A robot's upper body has to be joined to its two steel uprights. Please design the piece between them.

The datum is the level of the uprights' top faces, midway between the tubes; x is forward. Each upright has two M5 threads at x = ±20, y = ±67, and a 14 mm cable hole at x = 0, y = ±67.

Behind, at x = -31, an electronics carrier is held by M4 screws at y = ±34, and the back shell by M3 screws at y = ±66, all 16 mm up and driven from the rear. In front, bosses of the front shell end at x = 65, y = ±62, 34 mm up, and take 2.9 mm tapping screws from behind. An air sensor sits on top, held by M3 screws at x = 19, y = ±29. It must draw air from below between them.

A push of 10 N on the head, 318 mm up, must pass through. Dry indoor air; 1,000 a year.

All the neighbours meet either a level face or one of two upright ones, so a single sheet with two flanges does the job. It is 2 mm DC01, laser cut, bent and zinc plated.

The plate is 172 mm wide, which covers both uprights' ends. The rear flange is 26 mm high for screws 16 mm up, and the front one 42 mm for screws 34 mm up. Pressed-in M4 and M3 nuts give threads that the thin sheet can't.

The push makes 10 × 318 = 3,180 N mm. Over the 96 mm between the flanges that is 33 N. It bends the plate ahead of the front M5 screws with 33 × 45 = 1,490 N mm, or about 16 MPa across the row of holes.

Three 26 × 5 mm slots under the sensor let air in. The front holes are 3.8 mm, so the shell can settle before its screws are tight.

The part in build123d (millimetres):

```python
"""Hip plate. The brief's datum lies at x = -15, y = 0, z = 472 here."""

import math
from build123d import *

SPINE_X, LEG_Y = -25, 67
TORSO_X = -10
CLEAR = {2.9: 3.2, 3: 3.4, 4: 4.5, 5: 5.5}
CLINCH_HOLE = {3: 4.2, 4: 5.4}
PLATE_T = 2
CHASSIS_Z = 60
UPRIGHT_L = 400
END_PLATE, END_PITCH, CABLE_HOLE = (56, 30, 5), 40, 14
FRAME_X, HIP_HALF, REAR_FLANGE, FRONT_FLANGE = (-46, 50), 86, (76, 26), (74, 42)
CARRIER_SCREWS_Y = 34
NECK_Z = 696
FRONT_BOSSES = [(s * y, z) for y, z in ((62, 506), (68, 710)) for s in (1, -1)]
BACK_SCREWS_Y, FLANGE_SCREW = 66, 16
AIR_PITCH = 58
AIR_X = 4
VENT_Y, VENT = (-12, 0, 12), (26, 5)


def tan(angle):
    return math.tan(math.radians(angle))


def rounded_polygon(corners, inset=0.0):
    """A face through corners (u, v, radius), drawn in by inset."""
    points = [Vector(*c[:2]) for c in corners]
    turn = math.copysign(1, sum(a.X * b.Y - a.Y * b.X for a, b in zip(points, points[1:] + points[:1])))
    ends = []
    for k, (p, corner) in enumerate(zip(points, corners)):
        a, b = (p - points[k - 1]).normalized(), (points[(k + 1) % len(points)] - p).normalized()
        na, nb = (Vector(-d.Y, d.X) * turn for d in (a, b))
        p, bend = p + (na + nb) * (inset / (1 + na.dot(nb))), math.atan2(a.cross(b).Z, a.dot(b))
        radius = max(corner[2] - inset * math.copysign(1, bend * turn), 0) if len(corner) > 2 and corner[2] else 0
        run = radius * math.tan(abs(bend) / 2)
        ends.append((p - a * run, p + b * run, a, radius))
    edges = []
    for (first, last, way, radius), following in zip(ends, ends[1:] + ends[:1]):
        if radius:
            edges.append(Edge.make_tangent_arc(first, way, last))
        if (following[0] - last).length > 1e-6:
            edges.append(Edge.make_line(last, following[0]))
    face = Face(Wire(edges))
    return face if face.normal_at().Z > 0 else -face


X = Vector(1, 0, 0)
Z = Vector(0, 0, 1)
SIDES = (1, -1)


def rod(point, way, d, length, draft=0.0):
    """A cylinder from the point along way; with a draft it grows toward its far end."""
    plane = Plane(origin=Vector(point), z_dir=Vector(way))
    return Solid.make_cone(d / 2, d / 2 + length * tan(draft), length, plane) if draft else Solid.make_cylinder(d / 2, length, plane)


def bores(points, way, d, reach=8):
    """Holes through a wall at each point."""
    return [rod(Vector(p) - Vector(way) * reach, way, d, 2 * reach) for p in points]


def corners_of(length, width, radius=0, centre=(0, 0)):
    return [(centre[0] + sx * length / 2, centre[1] + sy * width / 2, radius) for sx, sy in ((1, 1), (-1, 1), (-1, -1), (1, -1))]


def prism(corners, plane, z0, z1, inset=0.0):
    return Solid.extrude(plane.offset(z0) * rounded_polygon(corners, inset), plane.z_dir * (z1 - z0))


def bend(start, end, leg, other, thickness):
    """The bend between two flats of a sheet. Their outer faces meet in the line from start to end, and run along leg and other. Its inner radius is one thickness."""
    start, leg, other = Vector(start), Vector(leg).normalized(), Vector(other).normalized()
    half = math.acos(leg.dot(other)) / 2
    middle = (leg + other).normalized()
    centre = start + middle * (2 * thickness / math.sin(half))
    spokes = [(start + way * setback(leg, other, thickness) - centre).normalized() for way in (leg, other)]
    arcs = [[centre + spoke * radius for spoke in (spokes[0], -middle, spokes[1])] for radius in (thickness, 2 * thickness)]
    outline = [*(Edge.make_three_point_arc(*arc) for arc in arcs), Edge.make_line(arcs[0][0], arcs[1][0]), Edge.make_line(arcs[0][2], arcs[1][2])]
    return Solid.extrude(Face(Wire(outline)), Vector(end) - start)


def setback(leg, other, thickness):
    return 2 * thickness / math.tan(math.acos(Vector(leg).normalized().dot(Vector(other).normalized())) / 2)


def flange(start, end, base, way, length, thickness, radius=3):
    """A bend and a plain flange that runs along way, on a flat that runs along base."""
    start, end, way = Vector(start), Vector(end), Vector(way).normalized()
    inward = (Vector(base) - way * way.dot(Vector(base))).normalized()
    root, half = setback(base, way, thickness), (end - start).length / 2
    outline = [(root, -half), (length, -half, radius), (length, half, radius), (root, half)]
    return [bend(start, end, base, way, thickness), prism(outline, Plane(origin=(start + end) / 2, x_dir=way, z_dir=inward), 0, thickness)]


CHASSIS_TOP = CHASSIS_Z + PLATE_T
UPRIGHT_SCREWS = [(SPINE_X + sx * END_PITCH / 2, sy * LEG_Y) for sy in SIDES for sx in SIDES]
HIP_PLATE_Z = CHASSIS_TOP + UPRIGHT_L + 2 * END_PLATE[2]
FLANGE_SCREWS_Z = (HIP_PLATE_Z + FLANGE_SCREW, NECK_Z - FLANGE_SCREW)


def left_and_right(points):
    return [Vector(x, s * y, z) for x, y, z in points for s in SIDES]


def rear_flange_holes(z):
    return [h for y, d in ((CARRIER_SCREWS_Y, CLINCH_HOLE[4]), (BACK_SCREWS_Y, CLINCH_HOLE[3])) for h in bores(left_and_right([(FRAME_X[0], y, z)]), X, d)]


(back, front), root = FRAME_X, 2 * PLATE_T
with BuildPart() as plate:
    with BuildSketch(Plane.XY.offset(HIP_PLATE_Z)):
        add(rounded_polygon(corners_of(front - back - 2 * root, 2 * HIP_HALF, 6, ((back + front) / 2, 0))))
        for d, points in ((CLEAR[5], [(x - TORSO_X, y) for x, y in UPRIGHT_SCREWS]), (CABLE_HOLE, [(SPINE_X - TORSO_X, s * LEG_Y) for s in SIDES]), (CLINCH_HOLE[3], [(AIR_X, s * AIR_PITCH / 2) for s in SIDES])):
            with Locations(*points):
                Circle(d / 2, mode=Mode.SUBTRACT)
        with Locations(*[(AIR_X, y) for y in VENT_Y]):
            SlotOverall(*VENT, mode=Mode.SUBTRACT)
    extrude(amount=PLATE_T)
    for x, base, (half, height) in ((back, X, REAR_FLANGE), (front, -X, FRONT_FLANGE)):
        add(flange((x, -half, HIP_PLATE_Z), (x, half, HIP_PLATE_Z), base, Z, height, PLATE_T))
    add(rear_flange_holes(FLANGE_SCREWS_Z[0]) + bores([(front, y, z) for y, z in FRONT_BOSSES[:2]], X, CLEAR[3] + 0.4), mode=Mode.SUBTRACT)

result = plate.part
```
